Slim body panels lie end to end over the deck of a building-kit vehicle and hide the rail that holds them. This one is used in two places.

1. Datum: a cross axle that lies along the panel and enters its root by 7.8 mm (4.8 mm over the tips, arms 1.8 mm).
2. One snap pin, 4.8 mm, enters from the outer side at axle height, with its collar's middle 4 mm out. It sits 20 mm from the root in one place and 28 mm in the other.
3. The rail to be covered lies 4.3 to 11.7 mm out, and its top is 3.9 mm above the axle.
4. The deck is 4.1 mm below the axle; the next panel starts 12.1 mm out. Where the pin sits at 20 mm, another panel lies on the rail from 29 mm off the root; its inner edge slants from 8.5 mm out there to 5 mm out at 40.4 mm, where it stands before the tip. In the other place the rail ends at 31.9 mm, and a panel stands before the tip at 41.4 mm.
5. A finger may press with 3 N on the tip.
6. It goes on by hand. 40,000 a year; a mirrored panel faces it.

One panel has to suit two pin positions, so it has side holes at both 20 and 28 mm. Both sit in one lug under the skin, and either can stay empty.

The skin is 1.5 mm ABS, 40 mm long, and narrows toward the tip. It is gently curved, with its crest 7.6 mm above the axle. At its outer edge, 12 mm out, its underside is still 4.5 mm up, so it clears the rail by 0.6 mm. The lugs end 3.7 mm below the axle, just above the deck.

An outer edge that tapered straight from the root to 4.8 mm near the tip would bare the rail from 3.5 mm off the root on, and where the rail ends at 31.9 mm only 1.5 of its 7.4 mm would be covered. So the edge stays 12 mm out up to 28 mm from the root, 1 mm short of the panel on the rail. There it steps in to 8 mm, and slants to 4.5 mm at the tip, 0.6 to 0.8 mm clear of that panel. Where the rail ends at 31.9 mm, the outer 3.7 to 4.8 mm of its last 4 mm still show. A single panel can't hide that strip too, as in the other place a panel lies there. The lead engineer must choose: let it show, or pay for a second pair of moulds.

The root's cross socket is 8 mm deep and widens toward its mouth by its draft, so it grips only the last 5.8 mm of the axle. Two slides form the holes, and the one at the root also hollows out the room between its lug and the skin. If the pin holes' slide did the same, the outer edge would hang in its way, 4.5 mm up where the room would reach 4.9 mm. It would also leave 2.4 to 2.8 mm of ABS over the pin holes, against 1.5 mm in the skin, so the surface would sink there. A third slide, from the inner edge, therefore hollows this room, from 3.7 to 5.7 mm above the axle and as far as 2.4 mm out; that leaves 1.6 to 1.8 mm over it.

The tip stands 8.3 mm past the lug: 3 N gives 25 N mm, about 6 MPa in the skin. With the pin at 20 mm, the skin on the root side of the lug bears more: at most 3 N x 20 mm = 60 N mm, about 10 MPa. ABS bears some 40 MPa.

CAD program (CadQuery, mm):

```python
"""Blade A."""

from math import radians, tan
import cadquery as cq

M = 8
THICK, WIDE = 7.8, 7.4  # a beam along its holes, and across them
FACE, END = THICK / 2, WIDE / 2
SOCKET, RECESS = 4.82, 6.1  # side-cored hole at its far end, counterbore
SEAT = 3.1  # from the middle of a hole to the floor of its counterbore
AXLE, ARM, GRIP = 4.8, 1.8, 0.1  # over the tips, arm, and how tight a cross hole is
WALL, MARK = 1.5, 0.4  # skin of the panels, and the depth of its dimples and seams
DRAFT = 0.7  # on beams, frames and cores
SLOPE = tan(radians(DRAFT))
ROOT_CORED = 1.2  # the axle hole of a tapered panel reaches its set tightness so far before its floor
long, wide = 40, 12
radius, crest, top = 80, -4, 7.6  # the curve of the outer face
holes = (20, 28)
dimple = (9, 4)
BLADE_EDGE = [(40, 4.5), (28, 8), (28, 12)]  # its outer edge, from the tip: it hides the rail, and steps in before the panel that lies there


def drafted(plane, mouth, long, wide, deep):
    """A block that narrows with draft from its mouth to long x wide at the depth deep."""
    spread = 2 * deep * SLOPE
    return cq.Workplane(plane, origin=mouth).rect(long + spread, wide + spread).extrude(deep, taper=DRAFT)


def crown(depth=0):
    """All that lies under the panel's outer face, or under a face so far below it."""
    return cq.Workplane("YZ").center(crest, top - radius).circle(radius - depth).extrude(220, both=True)


def socket(x):
    """A pin hole along Y that one side core forms; a pin's lips catch behind its far end."""
    reach = FACE + 0.1
    mouth = SOCKET / 2 + 2 * SEAT * SLOPE
    profile = [
        (0, -SEAT - 0.3),
        (SOCKET / 2, -SEAT - 0.3),
        (mouth, SEAT),
        (RECESS / 2 - 0.02, SEAT),
        (RECESS / 2 + (reach - FACE) * SLOPE, reach),
        (0, reach),
    ]
    return cq.Workplane("XY", origin=(x, 0, 0)).polyline(profile).close().revolve(360, (0, 0, 0), (0, 1, 0))


def cross_socket(deep, reach=0.2, beyond=0):
    """A cross hole into the root that one core forms; it grips at the depth deep, and may be cored out beyond."""
    ease = -GRIP - 0.02 - 2 * beyond * SLOPE
    mouth, length = (0.1 - reach, 0, 0), deep + beyond + reach
    flat = drafted("YZ", mouth, AXLE + ease, ARM + ease, length)
    upright = drafted("YZ", mouth, ARM + ease, AXLE + ease, length)
    return flat.union(upright)


# A curved skin with its dimple
outline = [(long - 2, -FACE), (long, -2), *BLADE_EDGE, (0, wide), (0, -FACE)]
skin = cq.Workplane("XY").polyline(outline).close().extrude(top + 1).intersect(crown()).cut(crown(WALL))
mark = cq.Workplane("XY").center(*dimple).circle(2.1).extrude(40).cut(crown(MARK))
skin = skin.cut(mark)

# Round-bottomed lugs, ended inside the panel's skin
lean = 2 * END * SLOPE
middle = (holes[0] + holes[-1]) / 2
tip_lug = (
    drafted("YX", (middle, (END - SEAT) / 2, top), END + SEAT - lean, holes[-1] - holes[0] + WIDE - lean, END + top)
    .edges("|Y and <Z")
    .fillet(END - 0.2)
)
root_lug = (
    drafted("YX", ((0.1 + 9.3) / 2, 0, top), WIDE - lean, 9.3 - 0.1 - lean, END + top)
    .edges("|X and <Z")
    .fillet(END - 0.2)
)
part = skin.union(tip_lug.intersect(crown(0.5))).union(root_lug.intersect(crown(0.5)))

# An axle hole at its root, and pin holes across its tip
for x in holes:
    part = part.cut(socket(x))
part = part.cut(cross_socket(M - ROOT_CORED, beyond=ROOT_CORED))

# Where the skin stands high over the lugs, slides core the room between
reach = 2
over_holes = drafted("ZX", (middle, -END - reach, 4.7), 2, holes[-1] - holes[0] + 4, 6.1 + reach)  # from the inner edge, as the outer one hangs too low
over_root = drafted("YZ", (-reach, 0, 4.5), 4.8, 2, M + reach)

result = part.cut(over_holes).cut(over_root)
```
